An upright ram carries a printing head up and down through an overhead carriage. Heights count from its lower end. Two guide rails, 23 mm wide and 2,520 mm long, with M6 screws every 60 mm, start at 270 on opposite sides; their seats lie 126 mm apart. A 24 x 24 mm rack, 2,500 mm long, with M6 screws every 125 mm, starts at 255 on the front. End stops on the back, at 1,110 and 2,754, each have four M8 screws and two 8 mm dowels and take 17 kN. The head hangs on two steel pads, 150 mm wide, 235 mm high and 15.9 mm thick, welded to front and back with their middles at 120. A drag chain ends inside the open top, held through the back by two M6 screws, 40 mm apart, at 2,852.5. Cables, water hoses and a 25 mm pellet hose run inside and leave through the back at 320 and 950. With all that it carries, it weighs up to 385 kg. At full depth its end is 2.32 m below the lower guide, with a head of 260 kg, payload included, speeding up at 0.5 m/s². Thirty a year.

Stiffness over 2.32 m of overhang comes first, with room inside for hoses. Square tube gives both, plus flat sides for rails. S235 tube of 127 mm with a 7.94 mm wall is sawn to 2,885 mm. The head's 130 N sideways then bends it about 0.31 mm (FL³/3EI, with I = 8.2 million mm⁴ for round corners and ground seats), and 111 mm stay free inside.

The wall also has to hold threads: M6 gets 7.4 mm, M8 a full diameter.

Rails need truer faces than tube offers. Tube of this length may be bowed by some 4 mm, so after welding the ram is stress-relieved and straightened to 0.3 mm. Then three seats are ground 0.5 mm deep, which brings the sides to 126 mm. Each seat is 34 mm wide, for a rail or rack and the 8 mm pins it lies against. Five pins in a row set each one straight.

Screw, pin and dowel holes are drilled from one jig after grinding; those for pins and dowels are reamed to 8 H7, so that they hold what is pressed in. Two 52 mm holes in the back let cables and hoses out.

CAD program (FreeCAD, mm):

```python
"""Ram."""

import FreeCAD as App
import Part
from FreeCAD import Vector

FRONT = (0, -1, 0)
BACK = (0, 1, 0)
SIDES = (-1, 1)


def row(count, pitch, middle=0):
    return [middle + (k - (count - 1) / 2) * pitch for k in range(count)]


def four(dx, dy, x=0, y=0):
    return [(x + i * dx, y + j * dy) for j in SIDES for i in SIDES]


T13 = 12.7
ALU = 20  # milled aluminium plates
CLEAR = {3: 3.4, 4: 4.5, 5: 5.5, 6: 6.6, 8: 9, 10: 11, 12: 13.5, 20: 22}
DOWEL = 8
Z_RANGE = (-660, 560)
BEAM_Z = 3200
BEAM_H = 101.6
SMALL_WAY_D = 52
RAIL_W = 23
RAIL_PITCH = 60
BLOCK_H = 40
MODULE = 2
TEETH = 30
PINION_R = MODULE * TEETH / 2
RACK, RACK_PITCH, RACK_SCREW = 24, 125, 14  # 24 x 24 rack; its screws stand 14 behind the pitch line
STOP_HOLES, STOP_DOWELS = four(14, 24, 48), [(48, y) for y in row(2, 24)]
BUFFER_L = 40
Z_RAIL_L = 2520
RACK_L = 2500
SEAT_STOCK = 0.5
SEAT_PINS = 5
SEAT_H = T13 - SEAT_STOCK
X_SEAT_Z = BEAM_Z + BEAM_H + SEAT_H
SADDLE_Z = X_SEAT_Z + BLOCK_H
GIRDER_Z = SADDLE_Z + ALU + T13
GIRDER_TOP = GIRDER_Z + BEAM_H
Y_SEAT_Z = GIRDER_TOP + SEAT_H
RAM = 127
RAM_WALL = 7.938
RAM_SEAT = RAM / 2 - SEAT_STOCK  # from its axis to the seats of rails and rack
CARRIAGE_Z = Y_SEAT_Z + BLOCK_H
DECK_Z = CARRIAGE_Z + ALU
TOWER_H = 324
Z_DRIVE = (-40, 139)  # from the ram's axis, over the deck
RAM_Z, RAM_L = 1830, 2885
Z_RAIL_Z, Z_RACK_Z = 3360, 3335
RAM_SEAT_W, RACK_SEAT_Z = 34, 2080  # a seat takes rail or rack, and its pins
HOSE_WAY_Z, CABLE_WAY_Z = 2780, 2150  # holes in the ram's back
LINK = 65
CHAIN_SCREW = 20
CHAIN_LINKS = {"X": (17, 16), "Y": (16, 12), "Z": (20, 6)}  # in the fixed and in the moving run
Z_BEND = RAM_Z + RAM_L + CHAIN_LINKS["Z"][1] * LINK
Z_STOPS = (CARRIAGE_Z - Z_RANGE[1] - BUFFER_L, DECK_Z + TOWER_H - Z_RANGE[0] + BUFFER_L)


def rail_holes(length, middle=0):
    return row(length // RAIL_PITCH, RAIL_PITCH, middle)


def rack_holes(length, middle=0):
    return row(length // RACK_PITCH, RACK_PITCH, middle)


def seat_pins(length, middle=0):
    return row(SEAT_PINS, round(length / (SEAT_PINS - 1) - 30, -1), middle)


def stop_holes(heels, pattern=STOP_HOLES):
    """Along the slide, and across it."""
    return [(heel + way * s, across) for heel, way in zip(heels, SIDES) for s, across in pattern]


def chain_end(axis, run):
    """From the chain's bend back to the screws of its fixed (0) or moving (1) end."""
    return (CHAIN_LINKS[axis][run] + 0.5) * LINK


def facing(x, y, z, out):
    """A place on a face, and the direction out of that face."""
    return Vector(x, y, z), Vector(*out)


def drills(places, d):
    """Cylinders from the given places through the ram's wall, into its hollow."""
    return [Part.makeCylinder(d / 2, 2 * RAM_WALL, place, out * -1) for place, out in places]


def rounded_bar(w, h, r, length):
    bar = Part.makeBox(w, h, length, Vector(-w / 2, -h / 2, 0))
    return bar.makeFillet(r, [e for e in bar.Edges if e.BoundBox.ZLength > length / 2])


def box_section(w, h, wall, length):
    outer = rounded_bar(w, h, 2 * wall, length)
    return outer.cut(rounded_bar(w - 2 * wall, h - 2 * wall, wall, length))


RACK_BACK = Z_DRIVE[0] + PINION_R + RACK - MODULE  # from the ram's axis
RACK_SEAT_X = RACK_BACK + (DOWEL - RACK) / 2
RAM_PINS = ([facing(i * RAM_SEAT, (RAIL_W + DOWEL) / 2, z - RAM_Z, (i, 0, 0)) for i in SIDES for z in seat_pins(Z_RAIL_L, Z_RAIL_Z)]
            + [facing(RACK_BACK + DOWEL / 2, -RAM_SEAT, z - RAM_Z, FRONT) for z in seat_pins(RACK_L, Z_RACK_Z)])


def back(z, x=0):
    return facing(x, RAM / 2, z - RAM_Z, BACK)


ram = box_section(RAM, RAM, RAM_WALL, RAM_L)

seats = [Part.makeBox(2 * SEAT_STOCK, RAM_SEAT_W, RAM_L,
                      Vector(i * RAM / 2 - SEAT_STOCK, (DOWEL - RAM_SEAT_W) / 2, 0)) for i in SIDES]
seats.append(Part.makeBox(RAM_SEAT_W, 2 * SEAT_STOCK, RAM_L,
                          Vector(RACK_SEAT_X - RAM_SEAT_W / 2, -RAM / 2 - SEAT_STOCK, RACK_SEAT_Z - RAM_Z)))
ram = ram.cut(seats)

holes = drills(RAM_PINS, DOWEL)
holes += drills([facing(i * RAM / 2, 0, z - RAM_Z, (i, 0, 0)) for i in SIDES for z in rail_holes(Z_RAIL_L, Z_RAIL_Z)], 6)
holes += drills([facing(Z_DRIVE[0] + PINION_R + RACK_SCREW, -RAM / 2, z - RAM_Z, FRONT) for z in rack_holes(RACK_L, Z_RACK_Z)], 6)
holes += drills([back(z, x) for z, x in stop_holes(Z_STOPS)], 8)
holes += drills([back(z, x) for z, x in stop_holes(Z_STOPS, STOP_DOWELS)], DOWEL)
holes += drills([back(Z_BEND - chain_end("Z", 1), x) for x in row(2, 2 * CHAIN_SCREW)], CLEAR[6])
holes += drills([back(HOSE_WAY_Z), back(CABLE_WAY_Z)], SMALL_WAY_D)
ram = ram.cut(holes)

result = ram
Part.show(result)
```
